- Job: corner upright where two halves of a welded underwater frame bolt together, back to back with the facing half's upright.
- Height: 1,676 mm, from the frame's underside (datum) to its roof.
- Facing upright: seven M12 bolts, the lowest 152.2 mm above the datum, then every 228.6 mm, 44.45 mm in from the frame's outer corner.
- Rails of angle or flat bar, 88.9 mm wide and 12.7 mm thick, are welded to it at the bottom, at the top and in between, along two directions at right angles.
- On the side face, 10 mm wire strap hooks catch 60 mm from each end, 44.45 mm from the corner.
- Hoisting opens the joint at the foot: up to 24 kN m on one upright, about its top edge.
- Sea water, with knocks on deck.
- Four a year.

The upright meets rails in two directions and needs a flat face for the joint and another for the strap hooks. An angle gives both faces without extra plates. I use the rails' own section, 88.9 × 12.7 mm in S355, so the welds join equal thicknesses.

The thickness comes from the joint. If the lowest bolt alone held it, 1.52 m below the top edge, it would pull 24/1.52 = 15.8 kN. The bolt stands 31.75 mm from the inside of the other leg, so the leg bends with 500 N m. Over a strip as wide as the leg that is about 210 MPa. A leg half as thick would pass 800 MPa and yield.

The post is sawn to length and drilled: seven 13.5 mm holes in the joint leg, and one near each end of the other leg, which also let the 10 mm hooks in. It is galvanised with the frame after welding, so the zinc covers the welds too.

The part in build123d (millimetres):

```python
"""Joint post. Its origin lies on the outer corner at half height, 838 mm above the frame's underside."""

from build123d import *

CLEAR = {3: 3.4, 5: 5.5, 6: 6.6, 8: 9, 10: 11, 12: 13.5, 16: 17.5, 22: 24, 32: 34}
HEIGHT = 1676
ANGLE, WALL = 88.9, 12.7
POST_PITCH = 228.6
POST_HOLES = [HEIGHT / 2 + k * POST_PITCH for k in range(-3, 4)]
HOOK_Z = 60
X, Y, Z = Vector(1, 0, 0), Vector(0, 1, 0), Vector(0, 0, 1)
DOWNWARD = (Align.CENTER, Align.CENTER, Align.MAX)
BOTH = (-1, 1)


def at(x=0, y=0, z=0, up=Z, along=None):
    """A place whose z points up and whose x points along."""
    if along is None:
        along = Y if abs(up.X) > 0.99 else X
    return Plane((x, y, z), along, up).location


def bored(places, diameter, depth):
    with Locations(*places):
        Cylinder(diameter / 2, depth, align=DOWNWARD, mode=Mode.SUBTRACT)


length = HEIGHT
first = [(ANGLE / 2, z - HEIGHT / 2, CLEAR[12]) for z in POST_HOLES]
second = [(ANGLE / 2, s * (HEIGHT / 2 - HOOK_Z), CLEAR[12]) for s in BOTH]

with BuildPart() as part:
    with BuildSketch():
        Polygon((0, 0), (ANGLE, 0), (ANGLE, WALL), (WALL, WALL), (WALL, ANGLE), (0, ANGLE), align=None)
    extrude(amount=length / 2, both=True)
    for gauge, z, diameter in first:
        bored([at(gauge, 0, z, -Y)], diameter, WALL)
    for gauge, z, diameter in second:
        bored([at(0, gauge, z, -X)], diameter, WALL)

result = part.part
```
